On one side of a robot's head, a pivot joins the nodding head to the fixed yoke, and a sensor reads the head's angle from it. Distances run along the tilt axis, inward from the inside face of the head's cheek plate.

- Cheek: 3 mm sheet with a 12.25 hole on the axis and three 4.5 holes on a radius of 17.5; M4 screws come from outside.
- Bearing: 8 x 22 x 7, from 15 to 22 in. Its holder starts at 12 with an 18 mm opening and has screw heads on its face.
- Sensor: its chip sits at 25 and needs a 6 x 3 disc magnet on the axis, 1 mm away, that turns with the head. The magnet is brittle.
- Load: 100 N across the axis at the bearing.

2,000 needed a year.

One turned piece of C45 steel, blackened, does three jobs.

A 12 mm spigot, 2.5 long, centres it in the cheek. The flange is 44 across and 4 thick, with three M4 threads, so no loose nuts are needed inside the head.

A 12 mm neck passes the holder's opening with 3 mm all round, then steps to 8 mm for the bearing, a k6 seat. 100 N at the bearing gives about 1.45 N m where the neck leaves the flange, or 9 MPa.

The end is flush with the bearing's far face. It has a pocket 6.2 across and only 1 deep, where the magnet is bonded, not pressed. Two thirds of the magnet then stand clear of the steel, which would otherwise draw off its field, and its face lies 1 mm from the chip.

The part in CadQuery (millimetres):

```python
"""Tilt pin. From the cheek's inside face inward."""

import math
import cadquery as cq


def sin(degrees):
    return math.sin(math.radians(degrees))


def cos(degrees):
    return math.cos(math.radians(degrees))


def ring_of(radius, count, start=0):
    return [(radius * cos(start + 360 * k / count), radius * sin(start + 360 * k / count)) for k in range(count)]


BOND = 0.1  # glue line
LEAD = 0.5  # lead-in chamfers
SHAFT_D = 12
PIN_MAGNET = (6, 3)
SHEET_T = 3
YOKE_HALF = 52
CHEEK_X = 77
TILT_FLANGE_D = 44
TILT_SCREWS = ring_of(17.5, 3, 180)

PIN_L, PIN_FLANGE_T, SPIGOT_L = CHEEK_X - YOKE_HALF - SHEET_T, 4, 2.5
PIN_POCKET_D, PIN_POCKET_DEPTH = PIN_MAGNET[0] + 2 * BOND, 1  # the magnet's seat
PIN_SKIN = [(SHAFT_D / 2 - LEAD, -SPIGOT_L), (SHAFT_D / 2, LEAD - SPIGOT_L), (SHAFT_D / 2, 0), (TILT_FLANGE_D / 2, 0), (TILT_FLANGE_D / 2, PIN_FLANGE_T),
            (6, PIN_FLANGE_T), (6, PIN_L - 7.3), (4, PIN_L - 7.3), (4, PIN_L - LEAD), (4 - LEAD, PIN_L)]

pin = (
    cq.Workplane("XZ")
    .polyline(PIN_SKIN + [(0, PIN_L), (0, -SPIGOT_L)])
    .close()
    .revolve(360, (0, 0), (0, 1))
    .faces(">Z")
    .workplane()
    .hole(PIN_POCKET_D, PIN_POCKET_DEPTH)
    .copyWorkplane(cq.Workplane("XY"))
    .pushPoints(TILT_SCREWS)
    .circle(4 / 2)
    .cutBlind(PIN_FLANGE_T)
)

result = pin
```
